The control of a plate washer finds the tray's inner end when something on the tray breaks the beam of a fixed optical switch. Design that something. Heights count from the tray's top face, x from its left edge.

- Tray: aluminium, 6.5 mm thick, with two M3 threads at x = 5.5 and 19.5 mm, both 5 mm from its rear edge.
- Switch: its slot is 3.2 mm wide, centred at x = −13 mm and open along the travel. The switch's top is 21.7 mm below the tray's top face, the slot's floor 29.7 mm below.
- At the tray's end stop the beam lies 5 mm ahead of the rear edge; it must break at least 3 mm earlier.
- Other parts pass 4.3 mm above this corner of the tray.
- No load but its own weight; damp air. Yearly need: 200.

The flag has to reach out past the tray's edge and then down into the slot, which one bend in a strip does. It is laser cut from 1.2 mm DC01, folded and zinc plated for the damp air.

The foot lies on the tray under two M3 screws. With a pan head of 2.4 mm the stack is 3.6 mm high, which passes under the parts above by 0.7 mm. The leg drops 27.5 mm below the tray's top. It enters the switch by 5.8 mm and stays 2.2 mm off the slot's floor. At 1.2 mm thick it has 1 mm on each side in the 3.2 mm slot, so ordinary bending tolerance is enough.

The strip is 10 mm wide. Its leading edge reaches the beam 5 mm before the end stop, so the control can halt the tray before it hits.

The model, in OpenSCAD:

```openscad
// Tray flag. x = 0 is the middle of the leg's thickness, 13 mm outside the tray's left edge;
// y = 0 is the middle of the strip's width, z = 0 the tray's top face.

$fn = 96;
eps = 0.01;

M3_FREE = 3.4;

T = 1.2;
FLAG_W = 10;
FLAG_FOOT = 38.5;
FLAG_DROP = 27.5;
FLAG_SCREWS = [18.5, 32.5];
BEND = T;  // inside radius

function arc(centre, r, from, to, n = $fn / 4) =
    [for (i = [0 : n]) let (a = from + (to - from) * i / n) centre + r * [cos(a), sin(a)]];

// Section of the bent sheet, in x and z.
module strip() {
    centre = [T / 2 + BEND, -BEND];
    polygon(concat(
        [[FLAG_FOOT, T]],
        arc(centre, BEND + T, 90, 180),
        [[-T / 2, -FLAG_DROP], [T / 2, -FLAG_DROP]],
        arc(centre, BEND, 180, 90),
        [[FLAG_FOOT, 0]]
    ));
}

module flag() {
    difference() {
        rotate([90, 0, 0])
            linear_extrude(FLAG_W, center = true)
                strip();
        for (x = FLAG_SCREWS)
            translate([x, 0, -eps])
                cylinder(d = M3_FREE, h = T + 2 * eps);
    }
}

flag();
```
